The mouth of a 1,200 °C chamber is lined by a collar of two side posts and two identical rails, above and below. This is the rail.

Take the mouth's centre on the chamber side as origin: x right, y up, z toward the user, mm. The mouth is 222 wide and 132 high. The chamber's boards end at z 0. The surrounding lining leaves 272 × 212. A steel frame's rear face is at z 21; its window is 261 × 197, and it must keep the collar from coming out. The door's fibre plug, 260 × 196, seals against the collar at z 30. The posts fill x 111 to 136 on both sides and end at y ±75, with their inner corners rounded by 5. Nothing but the rails keeps them from leaning into the mouth.

Leaning on the shut door presses the upper rail with up to 100 N. Each opening chills it suddenly. With two rails in each of 1,000 furnaces, 2,000 rails are needed a year.

Heat, sudden cooling and sealing all fall on the same face, which suits ceramic fibre board: it insulates, does not crack when chilled, and yields a little under the plug. It must be the 1,400 °C grade, for the common 1,260 °C grade shrinks in lasting use at 1,200 °C. It is soft, but 100 N over the rail's 80 cm² front is only 0.013 MPa. A router cuts the rail from 30 mm thick board, with open steps and no special tool.

The rail is 272 mm long and 40 mm high in the middle. At both ends 9 mm is cut away, so its 222 mm middle part sits between the posts and holds them apart. The joint also turns a corner, and heat cannot shine straight outward through it. The corner's 5 mm radius matches the posts and lets a 10 mm cutter pass.

The front 9 mm is cut back along the outer edge and at both ends, to fit the frame's window with 0.5 mm of play. That leaves a shoulder 21 mm thick, 8 mm high along the rail and 6 mm at its ends. It stands behind the frame, so the rail needs no cement or screws in the heat.

The part in CadQuery (millimetres):

```python
"""Collar rail."""

import cadquery as cq

SKIN = 1
FRAME_Y = 65
MOUTH_W, MOUTH_H = 222, 132
COLLAR_W, COLLAR_H, COLLAR_T, COLLAR_Y, COLLAR_STEP, COLLAR_R = 260, 196, 30, 57, 9, 5
BOARD = 25
HEATER_T = 15
CHAMBER_Y = COLLAR_Y + COLLAR_T
INNER_W, INNER_H = MOUTH_W + 2 * BOARD, MOUTH_H + 2 * (HEATER_T + BOARD)
CASE_Y = FRAME_Y + SKIN

x, y, z = MOUTH_W / 2, MOUTH_H / 2 + COLLAR_STEP, CHAMBER_Y - CASE_Y
half = [(x, MOUTH_H / 2), (x, y), (INNER_W / 2, y), (INNER_W / 2, INNER_H / 2)]
rail = (
    cq.Workplane("XY")
    .polyline(half + [(-u, v) for u, v in half[::-1]])
    .close()
    .extrude(COLLAR_T)
    .edges("|Z")
    .edges(cq.selectors.BoxSelector((-x - 1, y - 1, 0), (x + 1, y + 1, COLLAR_T)))
    .fillet(COLLAR_R)
)

# shoulder behind the frame
shoulder = (
    cq.Workplane("XY")
    .workplane(offset=z)
    .rect(INNER_W, INNER_H)
    .rect(COLLAR_W, COLLAR_H)
    .extrude(COLLAR_T)
)

result = rail.cut(shoulder)
```
